A robot's power button is to be carried by a steel bracket and not by the thin plastic skin in front of it. Design the spacer between button and bracket.
- The button has a threaded body 22 mm in diameter and a flange 25 mm in diameter.
- The flange's back must stand 11 mm in front of the bracket's face.
- The bracket has a 22.2 mm hole; a nut behind it clamps button, spacer and bracket together with up to 2 kN.
- The skin has a 26 mm hole round the flange, and must stay free of the clamping force.
- Dry, indoors; 2,000 a year.

Only a ring 11 mm long is needed, with square ends. I saw it from aluminium tube, 25 mm outside with a 1 mm wall, so no turning is needed.

The outside matches the button's flange, so with the ring centred nothing shows past it, and 0.5 mm is left all round in the skin's hole. The 23 mm bore slips over the 22 mm thread with 0.5 mm a side. That play also lets the ring sit 0.5 mm off centre, where it would show past the flange and touch the skin, so hold it flush with the flange all round while the nut is tightened.

The ring's section is π × 24 × 1 = 75 mm². At 2 kN it sees 27 MPa, far below what 6063-T6 bears, and unlike a plastic spacer it doesn't creep and let the nut come loose.

CAD program (build123d, mm):

```python
"""Button collar."""

from build123d import *

POWER_FLANGE = 25
SEAM_PAD = (11, 3.8)


def figure(points):
    """A polygon; a third number rounds that corner."""
    turn = sum(a[0] * b[1] - a[1] * b[0] for a, b in zip(points, [*points[1:], points[0]]))
    with BuildSketch() as sketch:
        Polygon(*[p[:2] for p in (points if turn > 0 else points[::-1])], align=None)
        for x, y, radius in (p for p in points if len(p) > 2):
            fillet(sketch.vertices().sort_by_distance((x, y, 0))[0], radius)
    return sketch.sketch


def turned(points):
    """A round piece from its (radius, z) outline."""
    with BuildPart() as part:
        with BuildSketch(Plane.XZ):
            add(figure(points))
        revolve(axis=Axis.Z)
    return part.part


outer = POWER_FLANGE
inner = POWER_FLANGE - 2
start = 0
end = SEAM_PAD[0]

result = turned([(inner / 2, start), (outer / 2, start), (outer / 2, end), (inner / 2, end)])
```
